A delivery robot's base needs a side cover, within 550 × 500 mm. From the floor midway between the drive wheels (x forward): M4 posts end 205 mm up at x 105, y ±168; M4 nuts sit in a plate whose top is 175 mm up, at x −215, y ±60. The wheels are 160 × 42 mm, centred at y ±179, and rise 10 mm. Boards from x −146 to 88, y ±154 must be reached from above. A lid closes the top at 210 mm; behind x −73 the upper body's covers come down to 180.5 mm. Six level 10 mm transducers, in pairs 28 mm apart and 196 mm up, look ahead and, at 34° and 58°, to each side. At the rear are two more at 148 mm, two receivers at 84 mm, two charging contacts 60 mm apart at 112 mm, and a 16 mm switch at y −92, 140 mm up. A computer in the nose needs air, and its two front screws, at x 204, y ±45, are driven from above. Contact strips behind the bumpers each send a lead through the wall, 47 mm up in the middle of front and rear. 2,000 a year, indoors, with knocks.

A closed, curved cover in this number is worth a mould. I choose PC-ABS for knocks, with a 3 mm wall.

The sides bulge over the wheels in arches about 7 mm proud, which leaves 12 mm beside the tyres. The top is open over all the boards, leaving a ledge for the lid and a step for the upper body's covers. A lip 2 mm thick and 7 mm high stands behind those covers' feet and hides the gap there. Two sunk wells take the front screws on their posts.

The upper edge is a bevel, through which the front transducers look. The four holes at the corners point in four directions, and would need slides of their own in the mould. Those in the rear wall lie within 6° of straight back and could share one slide, and the middle pair in front could share that of the air slots. But as the corners need a drilling jig anyway, all are drilled: ten of 17 mm, plus those for switch, contacts and leads. Only the two scooped air slots in the nose, which face the same way, are formed by a slide.

CAD program (CadQuery, mm):

```python
"""Base shell."""

import math
import cadquery as cq

WALL = 3
CLEAR = {3: 3.4, 4: 4.5, 5: 5.5}
BASE_HALF, BASE_END, BASE_R, BASE_BOW = 210, 236, 80, 1000
FLOOR_GAP = 38
SKIRT_Z, SKIRT_FLARE, SKIRT_STEP, SKIRT_DIP_HALF, SKIRT_DIP_Z = 76, 1.5, 1.3, 150, 60
BEVEL_Z, BEVEL_START, BEVEL_END = 181, 3.5, 26
DECK_Z = 213
SHELL_TOP = DECK_Z - WALL
LEDGE, DRIVER_HOLE = 54, 10
WELL_D = 9
WELL_FLOOR = 2.5
WELL_DRAFT = 2
NECK_X = -73
NECK_Z = 178
LAP_INSET, LAP_T, LAP_H, LAP_END = 8.7, 2, 7, -83  # a lip on the shell's step, behind the feet of the upper body's covers
ARCH_Z, ARCH_R, ARCH_FACE_R, ARCH_Y = 86, 93, 72, 215
SILL_HALF, SILL_Z, SILL_Y = 89, 58, 219
SCOOP_TOPS, SCOOP_HALF, SCOOP_HEIGHT, SCOOP_DEPTH, SLOT_HEIGHT = (127, 97), 76, 28, 1.6, 2.5
SONAR_Z, SONAR_PITCH, SONAR_HOLE, SONAR_CORNER = 196, 28, 17, 46
PORT_REACH = 11
RELEASE_Y, RELEASE_Z, RELEASE_HOLE, RELEASE_LUG = 92, 140, 16.5, 11.5  # the push-mode switch in the rear wall, on the right
PAD_Y = 30
PAD_Z = 112
REAR_SONAR_Z, BEACON_Z = 148, 84  # a sonar and two receivers for the dock's beacon look backward
STRIP_PORT = (47, 4)
PLATE_T = 3
DECK_PLATE_Z = 172
DECK_PLATE_TOP = DECK_PLATE_Z + PLATE_T
SPACER_L = 30
SPACER_TOP = DECK_PLATE_TOP + SPACER_L
SHELL_WELLS = [(105, s * 168) for s in (1, -1)]
SHELL_SCREWS = [(-215, s * 60) for s in (1, -1)]
COMPUTER_X = 180
COMPUTER_SCREWS = (48, 90)


def tan(degrees):
    return math.tan(math.radians(degrees))


def polar(radius, degrees):
    return cq.Vector(radius * math.cos(math.radians(degrees)), radius * math.sin(math.radians(degrees)), 0)


def outline(box, radii=0, inset=0):
    """A rectangle (x0, x1, y0, y1) with rounded corners, moved inward by inset."""
    x0, x1, y0, y1 = box[0] + inset, box[1] - inset, box[2] + inset, box[3] - inset
    points = [cq.Vector(x, y, 0) for x, y in ((x0, y0), (x1, y0), (x1, y1), (x0, y1))]
    radii = radii if isinstance(radii, (list, tuple)) else [radii] * 4
    corners = []
    for before, here, after, radius in zip(points[-1:] + points, points, points[1:] + points[:1], radii):
        a, b = (here - before).normalized(), (after - here).normalized()
        radius = radius and max(radius - inset, 0.8)
        corners.append((here - a * radius, here + (b - a) * (radius * (1 - math.sqrt(0.5))), here + b * radius))
    edges = []
    for (start, middle, end), following in zip(corners, corners[1:] + corners[:1]):
        if (end - start).Length > 1e-6:
            edges.append(cq.Edge.makeThreePointArc(start, middle, end))
        edges.append(cq.Edge.makeLine(end, following[0]))
    return cq.Wire.assembleEdges(edges)


def corner_x(half, end, radius, bow):
    """Where the centre of a corner lies when the end is bowed."""
    return end - bow + math.sqrt((bow - radius) ** 2 - (half - radius) ** 2) if bow else end - radius


def plan(half, front, rear, inset=0):
    """A plan with straight sides; front and rear are (distance, corner radius, radius of the bow or 0)."""
    edges, ends = [], []
    for way, (end, radius, bow) in ((1, front), (-1, rear)):
        centre = cq.Vector(corner_x(half, end, radius, bow), half - radius, 0)
        start = math.degrees(math.asin((half - radius) / (bow - radius))) if bow else 0
        left = [centre + polar(radius - inset, angle) for angle in (start, (start + 90) / 2, 90)]
        row = [cq.Vector(p.x, -p.y, 0) * way for p in left[::-1]] + [p * way for p in left]
        if bow:
            nose = cq.Edge.makeThreePointArc(row[2], cq.Vector(way * (end - inset), 0, 0), row[3])
        else:
            nose = cq.Edge.makeLine(row[2], row[3])
        edges.append([cq.Edge.makeThreePointArc(*row[:3]), nose, cq.Edge.makeThreePointArc(*row[3:])])
        ends.append((row[0], row[5]))
    return cq.Wire.assembleEdges(
        [*edges[0], cq.Edge.makeLine(ends[0][1], ends[1][0]), *edges[1], cq.Edge.makeLine(ends[1][1], ends[0][0])]
    )


def stack(levels, plane=cq.Plane.named("XY")):
    """A ruled loft through (height, outline) pairs."""
    wires = [wire.moved(cq.Location(plane) * cq.Location(cq.Vector(0, 0, height))) for height, wire in levels]
    return cq.Workplane(obj=cq.Solid.makeLoft(wires, True))


def tapered(box, radii, z0, z1, draft, inset=0, plane=cq.Plane.named("XY")):
    """A prism that narrows from z0 to z1 by the draft."""
    return stack([(z0, outline(box, radii, inset)), (z1, outline(box, radii, inset + abs(z1 - z0) * tan(draft)))], plane)


def block(z0, z1):
    """Everything between two heights."""
    return cq.Workplane(origin=(0, 0, z0)).rect(600, 600).extrude(z1 - z0)


def pegs(spots, d, z0, z1, plane="XY"):
    """Round holes of diameter d from z0 to z1."""
    return cq.Workplane(plane).workplane(offset=z0).pushPoints(spots).circle(d / 2).extrude(z1 - z0)


def base_plan(inset=0):
    end = (BASE_END, BASE_R, BASE_BOW)
    return plan(BASE_HALF, end, end, inset)


def on_base(angle, inset, z, corner):
    """A point on the base's front wall, on its bow or its left corner, and the level direction out of it."""
    if corner:
        centre = cq.Vector(corner_x(BASE_HALF, BASE_END, BASE_R, BASE_BOW), BASE_HALF - BASE_R, z)
    else:
        centre = cq.Vector(BASE_END - BASE_BOW, 0, z)
    return centre + polar((BASE_R if corner else BASE_BOW) - inset, angle), polar(1, angle)


# the computer's front screws
COMPUTER_SPOTS = [(COMPUTER_X + COMPUTER_SCREWS[0] / 2, s * COMPUTER_SCREWS[1] / 2) for s in (1, -1)]
BEVEL_SLOPE = (BEVEL_END - BEVEL_START) / (DECK_Z - BEVEL_Z)
SKIRT_SLOPE = (BEVEL_START - SKIRT_FLARE) / (BEVEL_Z - SKIRT_Z)


def sonar_ports():
    """Three pairs of level ports in the bevel: (point, direction)."""
    inset, ports = BEVEL_START + (SONAR_Z - BEVEL_Z) * BEVEL_SLOPE, []
    for middle, radius, side in ((SONAR_CORNER, BASE_R, -1), (0, BASE_BOW, 1), (SONAR_CORNER, BASE_R, 1)):
        for step in (-1, 1):
            at, out = on_base(middle + step * math.degrees(SONAR_PITCH / 2 / (radius - inset)), inset, SONAR_Z, middle > 0)
            ports.append((cq.Vector(at.x, side * at.y, at.z), cq.Vector(out.x, side * out.y, 0)))
    return ports


def wall_inset(z):
    """How far the base's wall has leant inward at that height."""
    return SKIRT_FLARE + (z - SKIRT_Z) * SKIRT_SLOPE


def rear_ports(y, z):
    """A pair of ports, square to the rear wall."""
    spots = [on_base(s * math.degrees(y / BASE_BOW), wall_inset(z), z, False) for s in (1, -1)]
    return [(cq.Vector(-at.x, at.y, at.z), cq.Vector(-out.x, out.y, SKIRT_SLOPE).normalized()) for at, out in spots]


def pad_ports():
    return rear_ports(PAD_Y, PAD_Z)


def upright_at(at, way):
    """A plane at a port, with z along way and x upward."""
    return cq.Plane(at, cq.Vector(0, 0, 1) - way * way.z, way)


RELEASE_PLANE = upright_at(*rear_ports(RELEASE_Y, RELEASE_Z)[1])
RELEASE_HOLES = [((0, 0), RELEASE_HOLE), ((RELEASE_LUG, 0), CLEAR[3])]


def sensor_ports():
    """The front sonars, the rear sonar, and last the two dock receivers."""
    return sonar_ports() + rear_ports(SONAR_PITCH / 2, REAR_SONAR_Z) + rear_ports(SONAR_PITCH / 2, BEACON_Z)


def base_form(t):
    bottom, top, knee = FLOOR_GAP - t, SHELL_TOP - t, BEVEL_Z - 0.3 * t
    bevel = BEVEL_START + (top - BEVEL_Z) * BEVEL_SLOPE + t * math.hypot(1, BEVEL_SLOPE)

    def arch(radius):
        lean = tan(1) * ARCH_Z
        return (
            cq.Workplane()
            .moveTo(-radius - lean, 0)
            .lineTo(radius + lean, 0)
            .lineTo(radius, ARCH_Z)
            .threePointArc((0, ARCH_Z + radius), (-radius, ARCH_Z))
            .close()
            .val()
        )

    side = cq.Plane((0, t - ARCH_Y - ARCH_Z * tan(1), 0), (1, 0, 0), (0, -1, tan(1)))
    bulge = stack([(-10, arch(ARCH_R + 6 - t / 4)), (0, arch(ARCH_FACE_R - t / 4))], side)
    # the skirt stands proud, across the wheel arches too, and dips at the front and the rear
    proud = bulge.translate((0, -SKIRT_STEP, 0))
    skirt = (
        stack([(z, base_plan(wall_inset(z) - SKIRT_STEP + t)) for z in (bottom, SKIRT_Z + 5)])
        .union(proud)
        .union(proud.mirror("XZ"))
        .cut(block(SKIRT_Z - t, DECK_Z))
        .cut(tapered((-300, 300, -SKIRT_DIP_HALF, SKIRT_DIP_HALF), 0, SKIRT_Z + 1, SKIRT_DIP_Z - t, 2, -t))
    )
    # wheel arches, and the sills between the bumpers
    sill = (-SILL_HALF, SILL_HALF, -SILL_Y, SILL_Y)
    sills = stack([
        (20, outline(sill, 4, t - 0.6)),
        (SILL_Z - 3 - t / 2, outline(sill, 4, t)),
        (SILL_Z + 1 - t, outline(sill, 4, t + 4.5)),
    ])
    form = (
        stack([(bottom, base_plan(wall_inset(bottom) + t)), (knee, base_plan(BEVEL_START + t)), (top, base_plan(bevel))])
        .union(bulge)
        .union(bulge.mirror("XZ"))
        .union(skirt)
        .union(sills)
        .cut(block(-10, bottom))
    )
    # the step above which the upper body's covers end, with a gap of 2.5
    return form.cut(tapered((-300, NECK_X + 1, -300, 300), 0, DECK_Z + 5, NECK_Z - t, 2, -t))


def scoop_cuts():
    """Two scooped air slots in the front wall, which a slide forms."""
    cuts = []
    across = cq.Plane.named("YZ")
    for top in SCOOP_TOPS:
        face = BASE_END - SKIRT_FLARE - (top - SKIRT_Z) * SKIRT_SLOPE
        radius, rise, drop = 1.3 * BASE_BOW, SCOOP_DEPTH / SCOOP_HEIGHT + SKIRT_SLOPE, SCOOP_HEIGHT + 1
        floor = cq.Plane((face - SCOOP_DEPTH - radius, 0, top - drop), (-1, 0, 0), (0, 0, 1))
        cone = cq.Solid.makeCone(radius + rise * drop, radius - rise, drop + 1).moved(cq.Location(floor))
        slot = (-SCOOP_HALF + 2, SCOOP_HALF - 2, top - SLOT_HEIGHT - 0.3, top - 0.3)
        cuts.append(
            tapered((-SCOOP_HALF, SCOOP_HALF, top - drop + 0.5, top), 2, BASE_END + 2, BASE_END - 10, 2, -0.2, across)
            .cut(cq.Workplane(obj=cone))
            .union(tapered(slot, 1, BASE_END, BASE_END - 10.5, 1, 0, across))
        )
    return cuts


def wells(spots, t, top):
    """Sunk seats for the screws on the deck's spacers: t = 0 is the room in them, t = WELL_FLOOR their outside.."""
    z0, radius = SPACER_TOP + WELL_FLOOR - t, WELL_D / 2 + t
    cone = cq.Solid.makeCone(radius, radius + (top - z0) * tan(WELL_DRAFT), top - z0)
    return cq.Workplane(origin=(0, 0, z0)).pushPoints(spots).eachpoint(lambda loc: cone.moved(loc), True)


def make_base_shell():
    lean = LAP_H * tan(1)
    lap = (
        stack([(NECK_Z, base_plan(LAP_INSET)), (NECK_Z + LAP_H, base_plan(LAP_INSET + lean))])
        .cut(stack([(NECK_Z, base_plan(LAP_INSET + LAP_T)), (NECK_Z + LAP_H, base_plan(LAP_INSET + LAP_T - lean))]))
        .intersect(tapered((-300, LAP_END, -300, 300), 0, NECK_Z, NECK_Z + LAP_H, 1))
    )
    # one opening over all the boards and under the upper body, and ways for a driver to the computer's front screws
    opening = tapered(
        (NECK_X - 12, BASE_END - LEDGE, LEDGE - BASE_HALF, BASE_HALF - LEDGE),
        [3, 25, 25, 3], DECK_Z, NECK_Z - WALL - 1, 1, -0.1,
    )
    step_plan = plan(BASE_HALF - 12, (NECK_X - 5, 3, 0), (BASE_END - 30, BASE_R - 12, BASE_BOW))
    shell = (
        base_form(0)
        .cut(base_form(WALL))
        .cut(opening)
        .cut(pegs(COMPUTER_SPOTS, DRIVER_HOLE - 1, SHELL_TOP - WALL - 1, SHELL_TOP + 1))
        .cut(stack([(z, step_plan) for z in (NECK_Z - WALL - 1, NECK_Z + 1)]))
        .union(lap)
        .union(wells(SHELL_WELLS, WELL_FLOOR, SHELL_TOP - 1))
        .cut(wells(SHELL_WELLS, 0, DECK_Z + 1))
        .cut(pegs(SHELL_WELLS, CLEAR[5], SPACER_TOP - 1, SHELL_TOP))
        .cut(pegs(SHELL_SCREWS, CLEAR[5], DECK_PLATE_TOP - 1, NECK_Z + 1))
    )
    for scoop in scoop_cuts():
        shell = shell.cut(scoop)
    for port in sensor_ports():
        shell = shell.cut(pegs([(0, 0)], SONAR_HOLE, PORT_REACH, -PORT_REACH, upright_at(*port)))
    for spot, d in RELEASE_HOLES:
        shell = shell.cut(pegs([spot], d, 1, -WALL - 1, RELEASE_PLANE))
    for port in pad_ports():
        shell = shell.cut(pegs([(0, 0)], CLEAR[5], 1, -5, upright_at(*port)))
    for s in (1, -1):
        shell = shell.cut(pegs([(0, STRIP_PORT[0])], STRIP_PORT[1], s * (BASE_END + 1), s * (BASE_END - 5), "YZ"))
    return shell


result = make_base_shell()
```
